In a steam iron, steam spreads between a thin metal sole and the casting above it, and must not escape at the edge. The part lies in a groove that runs all round the casting's underside. From the sole's outer edge the groove begins 3.5 mm in and is 5.2 mm wide; the closed height between groove roof and sole is 1.6 mm. The sole is 118 mm wide and about 226 mm long, with gently curved sides, a pointed nose and a round heel.

The sole's rim, rolled over the casting, is what keeps the joint closed, so the part must not push hard. It sees 200 °C, wet steam at no more than 0.2 bar, and daily heating and cooling for years. 300,000 irons a year each need one.

Silicone stands 200 °C and steam, and a soft grade of about 30 Shore A seals without straining the rolled rim.

The pressure is low, so a flat ring is enough and no moulded profile is needed. I cut it from 2 mm sheet with a steel-rule die. In the 1.6 mm gap it is squeezed by 20%, which takes up small waves in the thin sole.

Silicone hardly changes volume, so it needs room to spread. The ring is 3.3 mm wide: its 6.6 mm² section becomes about 4.1 mm wide when squeezed and fills 79% of the groove. It can't jam the joint open. The ring starts 0.1 mm from the groove's inner wall and has the spare room on the outside. At 3.3 mm the web is still wide enough to cut cleanly and to handle.

The model, in FreeCAD:

```python
"""Sole seal."""

import math

import FreeCAD as App
import Part
from FreeCAD import Vector

GAP = 0.1
SOLE_R = 222
SOLE_HALF = 59
SOLE_WIDEST = 150
SOLE_END = 227.5
SEAL_BAND = (3.5, 8.7)
SEAL_T = 2


def point_towards(centre, target, distance):
    return centre + (target - centre).normalize() * distance


def flipped(p):
    return Vector(p.x, -p.y, p.z)


def sole_plan(depth=0):
    end_r = 150 - depth
    side_r = SOLE_R - depth
    corner_r = 28 - depth
    tip_r = max(4 - depth, 2.5)

    end = Vector(SOLE_END - 150, 0, 0)
    side = Vector(SOLE_WIDEST, SOLE_HALF - SOLE_R, 0)

    # centre of the corner arc, tangent inside the end and side circles
    a = end_r - corner_r
    b = side_r - corner_r
    span = (side - end).Length
    u = (side - end) * (1 / span)
    along = (a**2 - b**2 + span**2) / (2 * span)
    across = math.sqrt(a**2 - along**2)
    corner = end + u * along + Vector(-u.y, u.x, 0) * across

    # centre of the tip arc, tangent inside both side circles
    tip = Vector(side.x - math.sqrt((side_r - tip_r) ** 2 - side.y**2), 0, 0)

    p1 = point_towards(end, corner, end_r)
    p2 = point_towards(side, corner, side_r)
    p3 = point_towards(side, tip, side_r)
    corner_mid = point_towards(corner, (p1 + p2) * 0.5, corner_r)
    side_mid = side + Vector(0, side_r, 0)

    arcs = [
        Part.Arc(flipped(p1), end + Vector(end_r, 0, 0), p1),
        Part.Arc(p1, corner_mid, p2),
        Part.Arc(p2, side_mid, p3),
        Part.Arc(p3, tip - Vector(tip_r, 0, 0), flipped(p3)),
        Part.Arc(flipped(p3), flipped(side_mid), flipped(p2)),
        Part.Arc(flipped(p2), flipped(corner_mid), flipped(p1)),
    ]
    return Part.Face(Part.Wire([arc.toShape() for arc in arcs]))


def sole_band(depths, height):
    outer = sole_plan(depths[0]).extrude(Vector(0, 0, height))
    inner = sole_plan(depths[1]).extrude(Vector(0, 0, height))
    return outer.cut(inner)


result = sole_band((SEAL_BAND[0] + 1.8, SEAL_BAND[1] - GAP), SEAL_T)
Part.show(result)
```
